A swinging arm on a floor robot drives a side brush through gears inside it, and this is the arm's lower half. Datum is the arm's pivot axis and the underside. The upper half joins 5 mm up. With x along the arm, its outline is a band round circles at (0, 0), (30, 3), (36, 0), (54.4, 0) and (68.6, 7.6) mm, with radii of 19, 16.1, 18.7, 16.3 and 4.4 mm. Gear pins, 3 mm across, stand at 16.5 and 36.0 mm; their gears' lower faces run at heights 8.9 and 2.6 mm. At 54.4 mm the brush's gear, its face at 2.9 mm, passes down through this half on a 9.8 mm journal. Screws of 2.2 mm come from below at (−9, ±9.5) and (68.9, 8) mm. The brush peaks at 0.3 N m, and knocks load its journal with about 30 N, amid hair, grit and damp. Yearly quantity: 200,000.

The arm is knocked against furniture, so I want a tough plastic: PC-ABS, moulded as a tray 5 mm deep with 2 mm walls. A small chamfer runs round the lower edge.

Bosses rise to 0.2 mm below the two gears on pins and serve as thrust faces. The pins press into 2.97 mm holes. The hole at 36 mm is only 1.5 mm deep, because its gear runs so low, so the upper half must hold the pins' other ends.

The brush's journal runs directly in a 10 mm bore, 2.8 mm long, inside a 13.6 mm boss. The top 0.4 mm is a lead-in, so 2.4 mm bears. A 30 N knock gives 30 / (9.8 × 2.4) = 1.3 MPa, so knocks alone don't call for a separate bush. Wear may: PC-ABS is a poor bearing plastic, and grit can enter the 0.1 mm gap round the journal. The bore needs a grease that PC-ABS tolerates, and its wear must be measured in a life test with grit before the bush is ruled out.

A tongue 1 mm high round the rim enters the upper half, locates it and hinders grit. It breaks off round the screw post at the tip and runs on past the other two. All three posts have clearance holes so that the screws pull the halves together.

The model, in FreeCAD:

```python
"""Brush arm base."""

import math

import FreeCAD as App
import Part
from FreeCAD import Vector

CASE = 2  # wall and floor
SMALL_CLEAR = 2.4  # ST2.2
PIN_PRESS = 2.97
LEAD_IN = 0.4
PINION, FIRST_WHEEL = (0.5, 12), (0.5, 54)
FIRST_PINION, SECOND_WHEEL = (0.6, 13), (0.6, 52)
SECOND_PINION = (0.8, 13)
BRUSH_WHEEL = (0.8, 33)


def centres(a, b):
    return a[0] * (a[1] + b[1]) / 2


def polar(r, angle, about=(0, 0)):
    return (about[0] + r * math.cos(math.radians(angle)), about[1] + r * math.sin(math.radians(angle)))


def both(*points):
    """Each point and its mirror image on the other side."""
    return [(x, side * y) for x, y in points for side in (-1, 1)]


FIRST_AT = centres(PINION, FIRST_WHEEL)
SECOND_AT = FIRST_AT + centres(FIRST_PINION, SECOND_WHEEL)
BRUSH_AT = SECOND_AT + centres(SECOND_PINION, BRUSH_WHEEL)
LOW_SPLIT = 5
FIRST_Z = 8.9
SECOND_Z = 2.6
FINAL_Z = 2.9
PIN_Z = 0.9
JOURNAL_D = 10
ARM_SCREWS = [*both((-9, 9.5)), (68.9, 8)]


def hull(*circles, grow=0, z=0):
    """The outline that a band takes round circles (x, y, r), at level z."""
    circles = [(x, y, r + grow) for x, y, r in circles]
    touched = [max(circles, key=lambda c: c[0] * math.cos(a) + c[1] * math.sin(a) + c[2]) for a in (math.radians(k + 0.4) for k in range(360))]
    circles = [c for c, before in zip(touched, touched[-1:] + touched) if c != before]
    ways = [math.degrees(math.atan2(b[1] - a[1], b[0] - a[0]) - math.acos((a[2] - b[2]) / math.dist(a[:2], b[:2]))) for a, b in zip(circles, circles[1:] + circles[:1])]
    edges = []
    for k, (x, y, r) in enumerate(circles):
        turn, after = (ways[k] - ways[k - 1]) % 360, circles[(k + 1) % len(circles)]
        start, middle, end = (Vector(*polar(r, ways[k] - turn * part, (x, y)), z) for part in (1, 0.5, 0))
        edges.append(Part.Arc(start, middle, end).toShape())
        edges.append(Part.LineSegment(end, Vector(*polar(after[2], ways[k], after[:2]), z)).toShape())
    return Part.Wire(edges)


def drafted(plan, z0, z1, draft=0.6, grow=0):
    """A solid from a hull at level z0 to level z1, narrowing on the way by the draft."""
    inset = abs(z1 - z0) * math.tan(math.radians(draft))
    return Part.makeLoft([hull(*plan, grow=grow, z=z0), hull(*plan, grow=grow - inset, z=z1)], True, True)


def discs(d, places, z0, z1, draft=0.6):
    """Round solids from level z0 to level z1, narrowing on the way by the draft."""
    height, way = abs(z1 - z0), Vector(0, 0, math.copysign(1, z1 - z0))
    if not draft:
        return [Part.makeCylinder(d / 2, height, Vector(*at, z0), way) for at in places]
    end = d / 2 - height * math.tan(math.radians(draft))
    return [Part.makeCone(d / 2, end, height, Vector(*at, z0), way) for at in places]


def seat(d, at, z0, z1):
    """The hole for a pin or journal, with a lead-in at its mouth at z0."""
    lead = z0 - LEAD_IN
    hole = Part.makeCylinder(d / 2, lead - z1, Vector(*at, z1))
    return hole.fuse(Part.makeCone(d / 2, d / 2 + LEAD_IN, LEAD_IN, Vector(*at, lead)))


def tongue(plan, z, screws):
    """The pilot on a gearcase's lower half; it keeps clear of the screw posts."""
    outer = drafted(plan, z, z + 1, 10, grow=-0.95)
    return outer.cut([drafted(plan, z, z + 1, -2, grow=-CASE), *discs(8, screws, z, z + 1, -2)])


def screw_posts(base, places, z_open, z_closed):
    """Posts at a gearcase's seam, with room for the shank."""
    base = base.fuse(discs(5, places, z_closed + CASE, z_open)).removeSplitter()
    return base.cut(discs(SMALL_CLEAR, places, z_open, z_closed, -0.55))


def pin_seats(base):
    """The floor's seats for the two gear pins."""
    base = base.fuse([
        *discs(6.4, [(FIRST_AT, 0)], CASE, FIRST_Z - 0.2),
        *discs(6.4, [(SECOND_AT, 0)], CASE, SECOND_Z - 0.2, 0),
    ]).removeSplitter()
    for x, top in ((FIRST_AT, FIRST_Z - 0.2), (SECOND_AT, SECOND_Z - 0.2)):
        base = base.cut(seat(PIN_PRESS, (x, 0), top, PIN_Z))
    return base


ARM_PLAN = [(0, 0, 19), (SECOND_AT, 0, 18.7), (30, 3, 16.1), (BRUSH_AT, 0, 16.3), (68.6, 7.6, 4.4)]


def make_arm_base():
    base = drafted(ARM_PLAN, LOW_SPLIT, 0)
    base = base.makeChamfer(1, [e for e in base.Edges if e.CenterOfMass.z < 0.01])
    base = base.cut(drafted(ARM_PLAN, LOW_SPLIT, CASE, grow=-CASE))
    base = base.fuse(tongue(ARM_PLAN, LOW_SPLIT, ARM_SCREWS)).removeSplitter()
    base = screw_posts(base, ARM_SCREWS, LOW_SPLIT, 0)
    base = pin_seats(base)
    base = base.fuse(discs(JOURNAL_D + 3.6, [(BRUSH_AT, 0)], CASE, FINAL_Z - 0.1, 0)).removeSplitter()
    base = base.cut(seat(JOURNAL_D, (BRUSH_AT, 0), FINAL_Z - 0.1, 0))
    return base.removeSplitter()


result = make_arm_base()
Part.show(result)
```
